One pin is wanted for two places in a crate gripper, four of each per machine, 96 a year in all. Distances are from the gripper hook's middle.

- As a hinge: it passes two bracket walls whose outer faces are 55 mm out, with 10.2 mm holes. A hook turns on it in two 10 mm reamed holes, 37.5 to 43.5 mm out.
- As a rod pin: an air cylinder's eye, 16 mm wide with a 10.5 mm hole, pushes on its middle with up to 750 N. Two links with 10 mm reamed holes carry it, 47 mm out. Outside them, bronze sliders with 9.94 mm bores are pressed on and end 55.4 mm out. They run in slots in the bracket's walls, which are 4 mm thick, and pass the links' side thrust to them. That thrust grows as the hook shuts and the links come square to the cylinder's rod.
- It must be held endwise and come out for repair without force on the bracket.
- Damp hall, frequent short swings.

In normal work the rod pin's job sets the strength. With 750 N in the middle and the links 94 mm apart, it bends with about 16 N m. A 10 mm pin then sees some 167 MPa, which C45 bears; at 8 mm it would be over 320.

A jammed hook loads both pins harder. Stopped 10° short of square to the rod, the links thrust sideways with 750 / tan 10° = 4250 N, half on each side. On the rod pin, 6 mm from link to slider, that adds 12.8 N m across the first bending: together 20.6 N m and 212 MPa. The hinge takes up to the same thrust, 12.5 mm from hook to wall: 26.6 N m and 274 MPa. C45 yields at 340 MPa or more, so both hold. But at 5° the thrust is twice as high, and something rigid caught there can bend the hinge pin. After a hard jam, roll the pins on a flat plate and replace any that are bent.

I grind bar to 9.96 mm, so it turns freely in the 10 mm holes of hook and links and is still a press fit in a slider. From 50.2 mm out, one end is ground to 9.90 mm, on which the second slider slides with 0.04 mm of play. One diameter from end to end would fit both places, but it would keep the rod pin from coming out freely, as told below.

It is 120 mm long. Near each end a groove, 8 mm at its root, starts 55.6 mm from the middle and takes an E-clip. That is 0.6 mm outside the bracket's wall and 0.2 mm outside the sliders, so the same grooves serve both. The clips lie outside the last load, so the 8 mm root carries no bending. Pull one clip, and the hinge slides out. With 9.96 mm at both ends the rod pin would not: both sliders would sit 0.02 mm tight, and driving it out would push one of them, through links and hook, against the bracket. So pull the clip at the thin end, whose face I mark by hand with a punch dot (the program leaves it out), with the hook half open. That end's slider slips off, and the pin leaves through the other slot with the tight slider. The brief has both pressed on, but one is enough to keep the pin from turning in work. It goes in the same way, with the tight slider pressed on beforehand, to 0.2 mm from its groove.

Blackening alone stops little rust in a damp hall. The oil does, and the swings wear it off, so both places want fresh oil at every service.

The part in build123d (millimetres):

```python
"""Hinge pin."""

from typing import NamedTuple
from build123d import *

CLIP_PLAY = 0.1
LEAD_IN = 0.5
SLIP = 0.04  # comes off a spigot or shaft that slides into its seat
GRIP_IN = 55
HINGE_D = 10
E_CLIP = (8, 16, 1)
E_CLIP_X = GRIP_IN + 0.6
THIN_END_D, THIN_END_X = 9.9, 50.2  # a slider of 9.94 bore slips off this end; a punch dot, not modelled, marks its face


def stepped(start, *steps, bore=False):
    """r, z of a shaft or bore whose steps (diameter, end) follow one another from start. Each edge that stands out has a lead-in."""
    way, points = 1 if bore else -1, []
    for k, (d, end) in enumerate(steps):
        leads = [min(LEAD_IN, max(way * (steps[n][0] - d) / 4, 0)) if 0 <= n < len(steps) else LEAD_IN for n in (k - 1, k + 1)] if d else (0, 0)
        points += [(d / 2 + way * leads[0], start), (d / 2, start + leads[0])][not leads[0]:]
        points += [(d / 2, end - leads[1]), (d / 2 + way * leads[1], end)][not leads[1]:]
        start = end
    return points


class Turned(NamedTuple):
    """A turned piece about z; grooves are (root diameter, from, to, on diameter)."""
    outside: list
    inside: list = ()
    grooves: tuple = ()


def half_section(piece):
    inside = piece.inside or [(0, piece.outside[0][1]), (0, piece.outside[-1][1])]
    with BuildSketch(Plane.XZ) as section:
        Polygon(*piece.outside, *reversed(inside), align=None)
        for root, low, high, d in piece.grooves:
            with Locations(((root + d) / 4, (low + high) / 2)):
                Rectangle(abs(d - root) / 2, high - low, mode=Mode.SUBTRACT)
    return section.sketch


HINGE_PIN = Turned(stepped(-GRIP_IN - 5, (HINGE_D - SLIP, THIN_END_X), (THIN_END_D, GRIP_IN + 5)), grooves=tuple((E_CLIP[0], *sorted((way * E_CLIP_X, way * (E_CLIP_X + E_CLIP[2] + CLIP_PLAY / 2))), HINGE_D) for way in (-1, 1)))

with BuildPart() as pin:
    revolve(half_section(HINGE_PIN), Axis.Z)

result = pin.part
```
